- Keeps the battery of a small flying toy from rattling in its bay.
- Sits on the inside of the battery door, on a flat seat of 9 × 13 mm with rounded corners.
- Faces a soft lithium-polymer pouch cell, 20 × 31 mm and 6.5 g, centred over the seat. Gap from seat to cell: 2.2 mm.
- The cell may swell by 1 mm with age, which closes the gap to 1.2 mm. It must not be dented.
- Push wanted on a new cell: about 1 N, some fifteen times its weight.
- The door is opened at every battery change, so the pad has to stay on it.
- 200,000 a year, fitted by hand.

A pouch cell wants a soft push spread over an area, and the gap changes by nearly half as it swells. Soft polyurethane foam does both. At 3 mm thick it is squeezed 0.8 mm by a new cell and 1.8 mm by a swollen one, so it still has 1.2 mm left and doesn't go solid.

The pad measures 8 × 12 mm, which leaves 0.5 mm of the seat showing all round for placing by hand. Over that area 1 N is about 10 kPa, gentle enough for the pouch. The foam's grade has to be picked to give that push, and I would measure it on samples.

It comes as self-adhesive strip and is cut with a steel-rule die. The corners are rounded to 1.5 mm so that they don't lift and peel.

CAD program (CadQuery, mm):

```python
"""Battery pad."""

import cadquery as cq

PAD_W = 8
PAD_L = 12
PAD_T = 3
PAD_CORNER = 1.5

pad = (
    cq.Workplane("XY")
    .box(PAD_W, PAD_L, PAD_T, centered=(True, True, False))
    .edges("|Z")
    .fillet(PAD_CORNER)
)

result = pad
```
